This contact board sits 3 mm behind the coupling face of a toy robot module. Another module's spring pins press on it while the joint turns, and must find the same conductors in any quarter position. Five go into each product: 50,000 a year.

Datum: the coupling's axis. The pins have 1 mm plungers and press with about 1 N each: data at the centre, +5 V at 2.45 mm radius, and two ground pins at 4.6 mm. The bus fuse trips by 1.5 A.

In some modules two 1.4 mm plastic pins at y = ±10 hold the board. In others it slides along y into slots for a 1 mm board. There, ribs leave a 7.4 mm gap beyond y = ±12.65, and socket pads have their inner corners at x, y = ±6.6. Wires leave 13.7 mm from the axis.

Quarter-turn joining makes the contacts round. A dot of 1.2 mm radius carries data, a ring from 1.6 to 3.3 mm carries +5 V, and one from 4 to 5.6 mm carries ground. Each plunger stays on its own conductor through the whole turn. The bare gaps are 0.4 and 0.7 mm.

I etch the rings in the board's own copper, on 1 mm FR4, and plate them with nickel and gold. No separate metal rings have to be made or fixed.

The dot and the +5 V ring are each shut in by the next one, so no track on top can lead out. The board therefore has copper on its back too. 0.3 mm plated holes run through the conductors, one for data and two each for +5 V and ground, filled and plated over flat for the plungers. From there, tracks pass the plastic pin's 2.4 mm head with 0.3 mm to spare, and end in three solder pads on the back of the tab at -y, 13.7 mm from the axis, with data in the middle. Those for +5 V and ground are 1.2 mm wide, where 1.5 A needs at least 1 mm. Solder resist covers the back except for the pads.

The outline serves both mountings. It is 19 mm wide at the middle, and its slanted flanks pass the socket pads with about 0.4 mm to spare. Shoulders at 12.4 mm fit the slots, and 7 mm tabs continue between the ribs to 15 mm from the axis. Two 1.5 mm holes take the plastic pins. Both ends are alike, so each half of a split module can hold one tab.

CAD program (OpenSCAD, mm):

```openscad
// Ring board. The rings are on top; the wires leave the tab at -y.

$fn = 96;
eps = 0.01;

CONTACT_RINGS = [[0, 1.2], [1.6, 3.3], [4, 5.6]];  // data, +5 V, ground: the board's own copper, under nickel and gold
COPPER = 0.03;  // their height
BOARD = 1;  // thickness of every circuit board
RING_WIDTH = 19;
RING_TAB = 7;
RING_SHOULDER = 12.4;
RING_LENGTH = 30;
STAKE_AT = 10;
STAKE_D = 1.4;
PLATED_HOLE_D = 0.3;
PLATED_HOLES = [[0.8, 0], [-2.7, -1], [-2.7, 1], [2.7, -4], [2.7, 4]];  // data, +5 V twice, ground twice; filled and plated over flat, but drawn empty below the rings

w = RING_WIDTH / 2;
tab = RING_TAB / 2;
neck = RING_TAB / 2 + 1.7;
end = RING_LENGTH / 2;
fillet_r = 0.5;  // between shoulder and tab

module quarter() {
    polygon(concat(
        [[0, 0], [w, 0], [w, 3], [neck, 7.4], [neck, RING_SHOULDER]],
        [for (i = [0:24])
            let (a = 270 - i * 90 / 24)
            [tab + fillet_r + fillet_r * cos(a), RING_SHOULDER + fillet_r + fillet_r * sin(a)]],
        [[tab, end], [0, end]]
    ));
}

module outline() {
    difference() {
        union() {
            for (x = [0, 1], y = [0, 1])
                mirror([x, 0, 0]) mirror([0, y, 0]) quarter();
        }
        for (y = [-STAKE_AT, STAKE_AT])
            translate([0, y]) circle(r = STAKE_D / 2 + 0.05);
    }
}

module rings() {
    for (ring = CONTACT_RINGS)
        difference() {
            circle(r = ring[1]);
            if (ring[0] > 0)
                circle(r = ring[0]);
        }
}

// tracks on the back, which end in the solder pads: +5 V at -x, data in the middle, ground at +x
module tracks() {
    for (x = [0, 1])
        mirror([x, 0, 0])
            polygon([[2.1, 4.6], [2.1, -11.5], [0.7, -12.9], [0.7, -14.5], [1.9, -14.5], [1.9, -13.4], [3.3, -12], [3.3, 4.6]]);
    polygon([[0.45, 0.35], [0.45, -0.35], [1.5, -0.35], [1.5, -11], [0, -12.5], [-0.4, -12.5], [-0.4, -14.5],
             [0.4, -14.5], [0.4, -12.6], [1.8, -11.2], [1.8, 0.35]]);
}

difference() {
    union() {
        linear_extrude(height = BOARD) outline();
        translate([0, 0, BOARD - eps])
            linear_extrude(height = COPPER + eps) rings();
        translate([0, 0, -COPPER])
            linear_extrude(height = COPPER + eps) tracks();
    }
    for (at = PLATED_HOLES)
        translate([at[0], at[1], -BOARD])
            cylinder(d = PLATED_HOLE_D, h = 2 * BOARD);  // up to the rings, which close them
}
```
